This piece gives a swimmer's artificial shank its grip on the water: at least 140 cm² facing forward. It slides over the pylon and carries no body weight.

Heights are from the floor. The pylon starts with a 40 mm collar that ends at 80 and narrows to 33 by 83; its set screws, at 74, reach about 23 from the axis when backed out for full tilt, and the piece must drop over them. The pylon is 33 mm across up to 118, and 30 above. On it are two hard rings, 37 mm in diameter, at 93 to 98 and 102 to 107, and a sponge ring of 40.6 at 190. A 34 mm clamp spans 210.5 to 239.5. Its lug, 16 wide and reaching 22.2 forward, fills the lowest 13 mm; an M5 screw crosses it at 217, 18.4 forward, with an 8.5 head on the inner side. A 40 mm collar begins above, with set screws whose key enters just above 252.

The piece must not turn or slide, yet must drop 6 mm to bare those screws. The foot ends at 70. The socket's neck, 68 across, starts at 266.5, widens to 84 by 300, and tilts 7 degrees about a point at 274. Total width is at most 145. The highest edge takes a 100 N knock. Make 50 a year, for sea and sun.

One piece, fitted to each wearer, with channels and windows inside: that is a print. ASA stands sun and water. It is printed on its back, so that layers run along the blades and a knock doesn't split them.

The tube is 44.5 mm outside with a 37.6 bore, 0.3 clear of the hard rings, and squeezes the sponge ring so that nothing rattles. Two blades, 7 mm thick, rise from 112 to 297 and span about 117. Sleeve and blades show about 160 cm². The blades' inner edge is rounded by 20 mm to clear the tilting neck. At the eighth of nine holes, the knock gives about 28 MPa, against about 35 along the layers; that is close enough to need a test.

A channel and a sill in the upper block grip the clamp's lug against turning. An M4 screw through the lower block passes between the hard rings and stops sliding. With it out, the sleeve drops 6.5 mm while the clamp screw's head runs in a slot.

The model, in build123d:

```python
"""Fin sleeve. Tube, funnel, flare, front strip, two blocks and two blades, in one piece."""

import math
from build123d import *

KEEL_TOP = 57
DOME_R = 22
BOSS_D = 19
FOOT_PYRAMID_H = 14.5
NECK_Z = math.sqrt(DOME_R**2 - (BOSS_D / 2) ** 2)
FOOT_BASE_Z = NECK_Z - FOOT_PYRAMID_H
RECEIVER_H = 15
TUBE_SEAT = NECK_Z + RECEIVER_H
TUBE_L = 153
CLAMP_D = 34
CLAMP_L = 29
LUG_W, LUG_H, LUG_D, LUG_Y, LUG_BLEND = 16, 13, 47, -22.2, 4.2
CLAMP_HEAD = 8.5
SCREW_Y = -18.4  # the clamp screw passes in front of the tube
LOWER_Z = KEEL_TOP - FOOT_BASE_Z  # a ball-end key reaches the lower set screws between foot and sleeve, a torque wrench with the foot's cover slipped off
TUBE_Z = LOWER_Z + TUBE_SEAT
UPPER_Z = TUBE_Z + TUBE_L + TUBE_SEAT
CLAMP_END = TUBE_SEAT + CLAMP_L
LUG_Z = CLAMP_END - LUG_H / 2
CLAMP_SCREW_Z = UPPER_Z - LUG_Z
SLEEVE_Z, SLEEVE_TOP, SLEEVE_D, SLEEVE_BORE, SLEEVE_PLAY = 79, 258.5, 44.5, 37.6, 0.3
DROP, RISE = 6.5, 0.5  # with its cross screw out it drops and bares the upper set screws; the rings are set from the tube's top, so it suits a tube cut a little shorter or longer
FLARE_D, FLARE_TOP, FLARE_WALL = 53, 89, 1.2  # thin, so that it drops over a lower set screw that is backed out for full tilt
FUNNEL_D, FUNNEL_Z, FUNNEL_WALL, FUNNEL_RIM = 62.5, 227, 2, 1.4
STRIP_W, STRIP_Y, STRIP_BLEND = 18, -24, 52
UPPER_BLOCK_Z, CROSS_SCREW_Z, CROSS_Y = 219, 100, -18.8
UPPER_BLOCK = (37, 32, STRIP_Y, 2, 1.5)  # width, height, face, bevel, corner radius
LOWER_BLOCK = (24, 21, -25, 0.8)
WINDOW_H, UPPER_WINDOW_H, WINDOW_BACK, UPPER_COVER_T, LOWER_COVER_T = 15, 17.5, -12.6, 3, 2.2
SILL_W, SILL_H = 27, 4  # deep in the upper windows, a sill bears on both flanks of the clamp's lug and keeps the blades from turning
LAND = 1.2  # blunts both rims, and the edge where a window meets the bore
CROSS_SEAT = 10
CROSS_HOLE = 4.5
HEAD_WAY = 9.2
NUT_POCKET, NUT_SEAT = 7.3, 11  # the M4 nut is bonded into it clear of the bore, and stays when the screw is out
GUTTER_D = 3  # lets water past the rings
BLADE_T, BLADE_SWEEP, BLADE_TAPER, BLADE_EDGE = 7, 14, 8, 1.2
BLADE_Z, BLADE_KNEE_Z, BLADE_TIP_Z = 112, 279, 297
BLADE_FOOT_R, BLADE_INNER_R, BLADE_TIP_R, BLADE_TIP_ROUND, BLADE_ROOT_ROUND, BLADE_FOOT_ROUND = 36.5, 36, 52, 3, 3, 2
BLADE_KNEE_ROUND = 20  # clears the socket's neck when that leans by the full tilt
HOLES, HOLE_PITCH, HOLE_Z, HOLE_R, HOLE_SLANT = 9, 18.5, 133, 26.7, 7.4
HOLE_MOUTH, HOLE_EXIT = 8.5, 4.5
UP = (Align.CENTER, Align.CENTER, Align.MIN)


def turned(*corners):
    """A half section through corners (r, z)."""
    return Plane.XZ * Face(Wire.make_polygon(corners))


def lug_plan():
    """The clamp's collar with its lug, seen along the tube."""
    with BuildSketch(mode=Mode.PRIVATE) as plan:
        Rectangle(LUG_W, -LUG_Y, align=(Align.CENTER, Align.MAX))
        Circle(LUG_D / 2, mode=Mode.INTERSECT)
        Circle(CLAMP_D / 2)
        fillet([v for v in plan.vertices() if abs(abs(v.X) - LUG_W / 2) < 0.01 and v.Y > -CLAMP_D / 2], LUG_BLEND)
    return plan.sketch


def fin_blade():
    """The outer blade. Its conical holes have their wide mouths forward, and its tip is cut back to clear the socket."""
    shoulder = BLADE_KNEE_Z - 2
    holes = [(HOLE_R + k * HOLE_PITCH * math.tan(math.radians(HOLE_SLANT)), HOLE_Z + k * HOLE_PITCH) for k in range(HOLES)]
    with BuildPart() as blade:
        with BuildSketch(Plane.XZ) as outline:
            with BuildLine():
                edge = Line((BLADE_FOOT_R, BLADE_Z), (BLADE_FOOT_R + (shoulder - BLADE_Z) * math.tan(math.radians(BLADE_TAPER)), shoulder))
                tip = TangentArc(edge @ 1, (BLADE_TIP_R, BLADE_TIP_Z), tangent=edge % 1)
                Polyline(tip @ 1, (BLADE_INNER_R, BLADE_KNEE_Z), (BLADE_INNER_R, SLEEVE_TOP), (0, SLEEVE_TOP), (0, BLADE_Z), edge @ 0)
            make_face()
            fillet(outline.vertices().sort_by(Axis.Y)[-1], BLADE_TIP_ROUND)
            fillet(outline.vertices().sort_by_distance((BLADE_INNER_R, BLADE_KNEE_Z))[0], BLADE_KNEE_ROUND)
            fillet(outline.vertices().sort_by_distance((BLADE_INNER_R, SLEEVE_TOP))[0], BLADE_ROOT_ROUND)
            fillet(outline.vertices().sort_by_distance((BLADE_FOOT_R, BLADE_Z))[0], BLADE_FOOT_ROUND)
        extrude(amount=BLADE_T / 2, both=True)
        fillet([e for e in blade.edges() if abs(e.center().Y) > 1 and max(v.Z for v in e.vertices()) > SLEEVE_TOP + 1], BLADE_EDGE)
        with Locations(Plane.XZ), Locations(*holes):
            Cone(HOLE_EXIT / 2, HOLE_MOUTH / 2, BLADE_T, mode=Mode.SUBTRACT)
    return Rot(0, 0, BLADE_SWEEP) * blade.part


def front_blocks():
    """The upper block has rounded corners and bevelled sides; the lower one is bevelled all round."""
    wide, high, face, bevel, corner = UPPER_BLOCK
    with BuildPart() as upper:
        with BuildSketch(Plane.XY.offset(UPPER_BLOCK_Z)) as plan:
            Rectangle(wide, -face, align=(Align.CENTER, Align.MAX))
            chamfer(plan.vertices().group_by(Axis.Y)[0], bevel)
        extrude(amount=high / 2, both=True)
        fillet(upper.edges().filter_by(Axis.Y).group_by(lambda edge: abs(edge.center().X))[-1], corner)
    wide, high, face, bevel = LOWER_BLOCK
    with BuildPart() as lower:
        with Locations((0, 0, CROSS_SCREW_Z)):
            Box(wide, -face, high, align=(Align.CENTER, Align.MAX, Align.CENTER))
        chamfer(lower.faces().sort_by(Axis.Y)[0].edges(), bevel)
    return [upper.part, lower.part]


def side_windows(reach, bore, close_bore):
    """The windows on both sides of each block, less the sill."""
    with BuildPart() as windows:
        for z, high, front, outer, inner, room in ((UPPER_BLOCK_Z, UPPER_WINDOW_H, UPPER_BLOCK[2] + UPPER_COVER_T, LUG_W / 2, LUG_W / 2, close_bore),
                                                   (CROSS_SCREW_Z, WINDOW_H, LOWER_BLOCK[2] + LOWER_COVER_T, CROSS_SEAT, LOWER_BLOCK[0] / 2, bore)):
            with Locations((outer, front, z), (-inner - reach, front, z)):
                Box(reach, WINDOW_BACK - front, high, align=(Align.MIN, Align.MIN, Align.CENTER))
            with Locations((0, WINDOW_BACK, z)):
                Box(2 * math.sqrt(room**2 - (WINDOW_BACK + LAND) ** 2), -WINDOW_BACK, high, align=(Align.CENTER, Align.MIN, Align.CENTER))
        with Locations((0, 0, UPPER_BLOCK_Z - UPPER_WINDOW_H / 2)):
            Box(SILL_W, 2 * reach, SILL_H, align=UP, mode=Mode.SUBTRACT)
    return windows.part


blade, plan, blocks = fin_blade(), lug_plan(), front_blocks()
r, bore, close_bore = SLEEVE_D / 2, SLEEVE_BORE / 2, CLAMP_D / 2 + SLEEVE_PLAY
lug_floor, strip_z = UPPER_Z - CLAMP_END - RISE, CROSS_SCREW_Z + LOWER_BLOCK[1] / 2
way_z, way_h = CLAMP_SCREW_Z + (DROP - RISE) / 2, CLAMP_HEAD + DROP + RISE
blend = (r * math.sin(math.radians(STRIP_BLEND)), -r * math.cos(math.radians(STRIP_BLEND)))
windows = side_windows(r, bore, close_bore)
with BuildPart() as sleeve:
    revolve(turned((0, SLEEVE_Z), (FLARE_D / 2, SLEEVE_Z), (FLARE_D / 2, SLEEVE_Z + LAND), (r, FLARE_TOP), (r, FUNNEL_Z),
                   (FUNNEL_D / 2, SLEEVE_TOP - LAND), (FUNNEL_D / 2, SLEEVE_TOP), (0, SLEEVE_TOP)), Axis.Z)
    with BuildSketch(Plane.XY.offset(strip_z)):
        Polygon((STRIP_W / 2, STRIP_Y), blend, (-blend[0], blend[1]), (-STRIP_W / 2, STRIP_Y), align=None)
    extrude(amount=UPPER_BLOCK_Z - strip_z)
    add([*blocks, blade, blade.mirror(Plane.YZ)])
    # The bore with its gutter, and the channel that keys it to the clamp's lug
    revolve(turned((0, SLEEVE_Z), (FLARE_D / 2 - FLARE_WALL, SLEEVE_Z), (r, FLARE_TOP - 3), (bore, FLARE_TOP + 2), (bore, lug_floor - 4), (close_bore, lug_floor - 2),
                   (close_bore, FUNNEL_Z), (r - FUNNEL_WALL + 1, FUNNEL_Z + 6), (FUNNEL_D / 2 - FUNNEL_RIM, SLEEVE_TOP), (0, SLEEVE_TOP)), Axis.Z, mode=Mode.SUBTRACT)
    with Locations((0, bore, SLEEVE_Z)):
        Cylinder(GUTTER_D / 2, lug_floor - 4 - SLEEVE_Z, align=UP, mode=Mode.SUBTRACT)
    with BuildSketch(Plane.XY.offset(lug_floor)):
        add(plan)
        offset(amount=SLEEVE_PLAY)
    extrude(amount=SLEEVE_TOP - lug_floor, mode=Mode.SUBTRACT)
    add(windows, mode=Mode.SUBTRACT)
    # The clamp screw's head runs up and down in the upper window, and comes to rest in a round notch of the sill
    with BuildSketch(Plane.YZ.offset(-LUG_W / 2)):
        with Locations((SCREW_Y, way_z)):
            RectangleRounded(HEAD_WAY, way_h, CLAMP_HEAD / 2)
    extrude(amount=-r, mode=Mode.SUBTRACT)
    with Locations(Plane.YZ), Locations((CROSS_Y, CROSS_SCREW_Z)):
        Cylinder(CROSS_HOLE / 2, 2 * NUT_SEAT, mode=Mode.SUBTRACT)
        Box(WINDOW_BACK - CROSS_Y, CROSS_HOLE, 2 * r, align=(Align.MIN, Align.CENTER, Align.CENTER), mode=Mode.SUBTRACT)  # open to the bore
    with BuildSketch(Plane.YZ.offset(-NUT_SEAT)):
        with Locations((CROSS_Y, CROSS_SCREW_Z)):
            RegularPolygon(NUT_POCKET / 2, 6, major_radius=False, rotation=30)
    extrude(amount=NUT_SEAT - LOWER_BLOCK[0] / 2, mode=Mode.SUBTRACT)

result = sleeve.part
```
